Above the electrics of a stage, water at 3 l/min runs through a valve, a flow switch and a manifold, and whatever leaks there or runs down two slots in the granite overhead must be caught and drained. On the flat steel cover that carries the pan, measured right and rearward from the stand's middle, the slots span 530 to 616 on both sides and 80 to 170 to the rear; the manifold, 80 x 110, is centred at 0, 400, and valve and switch, each 100 x 32, at -400, 436 and -220, 436. Studs welded to the pan's floor hold all three: M5 at -22, 373 and 20, 447 for the manifold, and M4 at 42 mm to the left and right of the middles of valve and switch. An M16 drain outlet passes the cover at -520, 440, M5 threads lie below it at ±300, 125, and free room runs from 66 to 490 rearward and to 658 each side, with hoses crossing 18 mm above the pan's floor; the yearly need is twelve.

One pan under everything is simpler than three small ones, and leaves no gap between them above the electrics. At 1280 x 398 mm it reaches 24 mm past the slots sideways and 8 mm in front of them, and stays inside the free room.

The rim is 15 mm high outside and 13 mm inside, so the hoses pass over it. The pan then holds about 1.28 x 0.39 m x 13 mm = 6.5 l, two minutes of the full flow even with a blocked drain.

It is laser cut from 2 mm sheet and folded on four sides. The corners are welded shut, since a folded corner alone would leak. Stainless 304 stands wet for long without rusting, needs no paint that could chip, and is passivated after welding.

Every hole is a possible leak, so the floor has only three: 16.3 mm for the drain outlet and two of 5.5 mm for the screws. The outlet brings its own seal, and the screws get sealing rings under their heads. Manifold, valve and switch need no holes, as they stand on welded studs, which the program doesn't draw.

The part in CadQuery (millimetres):

```python
"""Drip pan. Catches what leaks at valve, flow switch and manifold, or runs down the granite's slots. Its corners are welded shut.
The origin is the middle of the pan's underside, 271 behind the stand's middle"""

import math
import cadquery as cq

STAND_Y = 70  # the stand's middle lies so far behind the granite's
SHEET = 2
PAN_W, PAN_Y, PAN_RIM, PAN_SEAM = 1280, (72, 470), 15, 0.5  # under the supply manifold and both slots of the granite
UNION_HOLE = 16.3
SLOT_Y = (150, 240)  # from the granite's middle
SCREW_HOLE = 5.5  # clears M5


def mid(pair):
    return (pair[0] + pair[1]) / 2


def span(pair):
    return pair[1] - pair[0]


def about(size, middle=0):
    return middle - size / 2, middle + size / 2


def fold(edge, length, leg, t=SHEET):
    """A flange folded toward +z at the +y edge of a sheet that lies on z = 0; the inner radius is one thickness."""
    k = math.sqrt(0.5)
    return (
        cq.Workplane("YZ", origin=(0, edge, 0))
        .moveTo(-2 * t, 0)
        .threePointArc((-2 * t + 2 * t * k, 2 * t - 2 * t * k), (0, 2 * t))
        .lineTo(0, leg)
        .lineTo(-t, leg)
        .lineTo(-t, 2 * t)
        .threePointArc((-2 * t + t * k, 2 * t - t * k), (-2 * t, t))
        .close()
        .extrude(length / 2, both=True)
    )


CROSS_RAIL_Y = mid(SLOT_Y) - STAND_Y
DRAIN_AT = (-520, 440)
PAN_SCREWS = [(x, CROSS_RAIL_Y) for x in about(600)]

pan = cq.Workplane("XY").box(PAN_W - 4 * SHEET, span(PAN_Y) - 4 * SHEET, SHEET, centered=(True, True, False))

long_flange = fold(span(PAN_Y) / 2, PAN_W - 4 * SHEET - PAN_SEAM, PAN_RIM)
short_flange = fold(PAN_W / 2, span(PAN_Y) - 4 * SHEET - PAN_SEAM, PAN_RIM)
for angle in (0, 180):
    pan = pan.union(long_flange.rotate((0, 0, 0), (0, 0, 1), angle))
    pan = pan.union(short_flange.rotate((0, 0, 0), (0, 0, 1), angle + 90))

# The screws and the drain are placed in the stand's frame
stand = cq.Workplane("XY", origin=(0, -mid(PAN_Y), 0))
screw_holes = stand.pushPoints(PAN_SCREWS).circle(SCREW_HOLE / 2).extrude(SHEET)
drain_hole = stand.pushPoints([DRAIN_AT]).circle(UNION_HOLE / 2).extrude(SHEET)

result = pan.cut(screw_holes).cut(drain_hole)
```
